- Closes the top of a gantry's vertical ram, stops it at the bottom of its stroke and holds the end of an energy chain.
- Datum: the ram's axis. The ram is a 100 square tube with 10 mm wall.
- Stop: a round buffer, 40 across, stands 122.5 from the axis in the -x direction.
- Chain: its end link sits on top at x = -15, y = 10.5, with two M6 screws 110 apart along x. A bundle of four 6 mm hoses and a lead drops from it into the tube.
- Rail seats 2.5 deep are cut along the tube's two y faces, from x = -14 to 18, after this piece is on. The tools must run out at the top.
- Load on the buffer: 2.0 kN at rest, 8.8 kN if the drive pushes down at its peak.
- Indoors. 40 a year.

Everything here lies in one plane, so a flat S235 plate, plasma-cut, 20 thick and welded to the tube, covers all three jobs.

A tongue 50 wide reaches to x = -145, which covers the whole buffer with 2.5 beyond it. The tongue is weakest where it leaves the body at x = -85: 8.8 kN x 37.5 on a 50 x 20 section gives 99 MPa, and 22 MPa at rest.

Each y side has a notch 44 wide that reaches in to y = 45. The seats' floors lie at 47.5, so cutter and grinding wheel run out freely, with 6 to spare at either side of the seat.

A 36 mm hole under the chain's end passes the hoses. The two M6 threads go through the full thickness.

CAD program (build123d, mm):

```python
"""Ram head."""

from collections import namedtuple
from build123d import *

Guide = namedtuple("Guide", "rail_w rail_h waist pitch screw sink height width length steel gap holes thread")
GUIDE = Guide(28, 26, 20.5, 80, 8, 12, 45, 60, 97.4, 70, 6, (40, 40), 10)
RAIL_W = GUIDE.rail_w
GUIDE_H = GUIDE.height
RAM_X = 235
RAM = 100
RAM_GROOVE, RAM_GROOVE_DEPTH = (-RAIL_W / 2, RAIL_W / 2 + 4), 2.5  # a rail's seat; the wall at x = -14 is its datum
SIDE_T = 15
RAM_SEAT = RAM / 2 - RAM_GROOVE_DEPTH
BOX_Y = RAM_SEAT + GUIDE_H + SIDE_T
RAM_HEAD_X = (-145, 55)
RAM_HEAD_T = 20
RAM_HEAD_NOTCH = (44, 20, 5)
RAM_WAY_D = 36
BUFFER_D = 40
Chain = namedtuple("Chain", "width height radius run back")
Z_CHAIN = Chain(85, 50, 75, 650, 450)
Z_CHAIN_HOLES = (50, 110)
Z_CHAIN_X = 220
SLEEVE = (100, 60)
SLEEVE_WALL = 3
Z_CHAIN_Y = -BOX_Y - SLEEVE[1] + SLEEVE_WALL
Z_CHAIN_END = (Z_CHAIN_X - RAM_X, Z_CHAIN_Y + Z_CHAIN.height / 2 + 2 * Z_CHAIN.radius)
PITCH = {3: 0.5, 4: 0.7, 5: 0.8, 6: 1, 8: 1.25, 10: 1.5, 12: 1.75, 16: 2, 18: 1}
CLEARANCE = {3: 3.4, 4: 4.5, 5: 5.5, 6: 6.6, 8: 9, 10: 11, 12: 13.5, 16: 17.5}
COUNTERBORE = {3: 6, 5: 10, 6: 11, 8: 14, 10: 18}
UP = (0, 0, 1)
SIDES = (-1, 1)
Row = namedtuple("Row", "kind size depth out at sink blind", defaults=(0, False))


def spaced(pitch, count=2, middle=0):
    return [middle + pitch * (k - (count - 1) / 2) for k in range(count)]


def grid(xs, ys, zs):
    listed = lambda v: v if isinstance(v, (list, tuple)) else [v]
    return [(x, y, z) for x in listed(xs) for y in listed(ys) for z in listed(zs)]


RAM_HEAD_ROWS = {"chain": Row("tap", 6, RAM_HEAD_T, UP, grid(spaced(Z_CHAIN_HOLES[1], 2, Z_CHAIN_END[0]), Z_CHAIN_END[1], RAM_HEAD_T))}


def hole_diameter(row):
    return CLEARANCE[row.size] if row.kind == "pass" else row.size


def core_depth(row):
    """A blind thread is drilled 2.5 pitches deeper than it is tapped."""
    return row.depth + 2.5 * PITCH[row.size]


def facing(origin, out, along=None):
    return Location(Plane(origin, x_dir=along, z_dir=out))


def drill(rows):
    """Cuts a table of holes into the piece that is being built."""
    for row in rows.values():
        if not row.at:
            continue
        with Locations(*[facing(p, row.out) for p in row.at]):
            if row.sink:
                CounterBoreHole(hole_diameter(row) / 2, COUNTERBORE[row.size] / 2, row.sink, row.depth)
            else:
                Hole(hole_diameter(row) / 2, row.depth)
            if row.blind and row.kind == "tap":
                Hole((row.size - PITCH[row.size]) / 2, core_depth(row))


def patch(x0, x1, y0, y1, mode=Mode.ADD):
    """A rectangle between four edges in the sketch that is being drawn."""
    with Locations(((x0 + x1) / 2, (y0 + y1) / 2)):
        Rectangle(abs(x1 - x0), abs(y1 - y0), mode=mode)


with BuildPart() as plate:
    with BuildSketch() as outline:
        patch(-RAM / 2 - 35, RAM_HEAD_X[1], -RAM_HEAD_X[1], RAM_HEAD_X[1])
        patch(RAM_HEAD_X[0], 0, -BUFFER_D / 2 - 5, BUFFER_D / 2 + 5)  # the tongue that lands on the buffer
        fillet(outline.vertices(), 8)
        with Locations(*[(sum(RAM_GROOVE) / 2, s * RAM_HEAD_X[1]) for s in SIDES]):  # cutter and wheel run out of the rails' seats here
            RectangleRounded(*RAM_HEAD_NOTCH, mode=Mode.SUBTRACT)
        with Locations(Z_CHAIN_END):
            Circle(RAM_WAY_D / 2, mode=Mode.SUBTRACT)
    extrude(amount=RAM_HEAD_T)
    drill(RAM_HEAD_ROWS)

result = plate.part
```
